Utility staff take this cover off a live outdoor meter stack to reach the test blocks. They yank its handle with up to 150 N.

Datum: the centreline, the lower edge of the meter cover above, and the plane on which covers seat.

- The cover above has a lip, its inside 2.5 mm in front of the seat and straight for 19 mm up.
- The cover below is 363 mm wide, its face 1.5 mm in front of the seat, its top edge 262 mm down. Rain must run over each joint.
- Cabinet faces at each side are 179.5 mm from centre; the right one widens 24.5 mm behind the seat. Stay within 185 mm of centre.
- M5 sealing screws: 165.5 mm each side, 199.5 down.
- Upright seal tabs, 1.5 x 19 mm, stand through the cover 171 mm each side, 220.5 down, and end 16.5 mm in front of the seat.
- The handle takes four 4 mm rivets, 127 x 25.4 mm apart, centred 82 down.

To come off, the lower edge swings out and the cover sinks from under the lip. 4,000 a year.

Rain decides the form: the top tucks under the cover above, and the bottom steps out over the one below. That step runs across the front and round both side flanges, which a press brake can't fold, so the cover is pressed from 1.5 mm galvanised steel in one stroke. The holes are pierced afterwards, and it is powder coated.

It is 286 mm high, which gives a 12 mm lap at each end. The body is 363 mm wide. Over the last 19 mm it stands 2.5 mm further out, leaving 1 mm over the face below, and a 7 mm ramp leads into that lip. Side flanges reach 23 mm back and pass the cabinet's faces with 0.5 mm each side.

The seal tabs pass through slots 3.5 x 25 mm. These leave 5.5 mm above each tab, so the cover can sink as it swings off. Screw holes are 6.5 mm for M5.

Four 4.2 mm holes take the handle's rivets and share the pull, 150 / 4 = 37.5 N each.

CAD program (CadQuery, mm):

```python
"""Test cover. Origin on the centreline, 114 mm above the lower edge of the meter cover above,
and on this cover's outer face, 1.5 mm in front of the seat. Y is up, Z to the front."""

import cadquery as cq

T = 1.5  # sheet
PITCH = 483
SOCKETS = [734 + k * PITCH for k in range(3)]
COVER_W, COVER_FLANGE, COVER_R = 363, 23, 3
LIP_STEP, LIP_FLAT, LIP_RAMP, OVERLAP = 2.5, 19, 7, 12
METER_LOW_DZ, TEST_LOW_DZ = -114, -388
TEST_TOP_DZ = METER_LOW_DZ + OVERLAP
CLEAR = 5.5
SEAL_Z = [282, SOCKETS[1] - 313.5, SOCKETS[2] - 313.5]
SEAL_SCREW_DX = 165.5
SEAL_TAB_DX = 171
SEAL_TAB_DROP = 21
SEAL_TAB_W = 19
SEAL_SLOT_W = 3.5
SEAL_SLOT_PLAY = 6
HANDLE_Z = [434, SOCKETS[1] - 196, SOCKETS[2] - 196]
HANDLE_RIVETS = [(x, y) for x in (-63.5, 63.5) for y in (-12.7, 12.7)]
PAINTED_RIVET_HOLE = 4.2


def cover_section(y, step):
    """Section of the bent sheet at y, its front and sides moved out by the step."""
    x = COVER_W / 2 + step
    r, outer = COVER_R, COVER_R + T
    return (
        cq.Workplane("XZ", origin=(0, y, 0))
        .moveTo(x, -COVER_FLANGE)
        .lineTo(x, step - outer)
        .tangentArcPoint((-outer, outer))
        .lineTo(-x + outer, step)
        .tangentArcPoint((-outer, -outer))
        .lineTo(-x, -COVER_FLANGE)
        .lineTo(-x + T, -COVER_FLANGE)
        .lineTo(-x + T, step - outer)
        .tangentArcPoint((r, r))
        .lineTo(x - outer, step - T)
        .tangentArcPoint((r, -r))
        .lineTo(x - T, -COVER_FLANGE)
        .close()
        .val()
    )


def lipped_pan(low, top):
    """Flanged cover whose lower edge steps out, front and sides, over the cover below."""
    stations = [(low, LIP_STEP), (low + LIP_FLAT, LIP_STEP), (low + LIP_FLAT + LIP_RAMP, 0), (top, 0)]
    pan = cq.Solid.makeLoft([cover_section(y, step) for y, step in stations], True)
    return cq.Workplane(obj=pan)


def test_cover_holes(k):
    s = SOCKETS[k]
    back = cq.Workplane("XY", origin=(0, 0, -T))
    rivets = (
        back.pushPoints([(x, HANDLE_Z[k] - s + y) for x, y in HANDLE_RIVETS])
        .circle(PAINTED_RIVET_HOLE / 2)
        .extrude(T)
    )
    screws = (
        back.pushPoints([(side * SEAL_SCREW_DX, SEAL_Z[k] - s) for side in (-1, 1)])
        .circle((CLEAR + 1) / 2)
        .extrude(T)
    )
    slot_y = SEAL_Z[k] - s - SEAL_TAB_DROP + SEAL_SLOT_PLAY / 2 - 0.5
    slots = (
        back.pushPoints([(side * SEAL_TAB_DX, slot_y) for side in (-1, 1)])
        .rect(SEAL_SLOT_W, SEAL_TAB_W + SEAL_SLOT_PLAY)
        .extrude(T)
        .edges("|Z")
        .fillet(1)
    )
    return rivets, screws, slots


cover = lipped_pan(TEST_LOW_DZ, TEST_TOP_DZ)
for tool in test_cover_holes(1):
    cover = cover.cut(tool)

result = cover
```
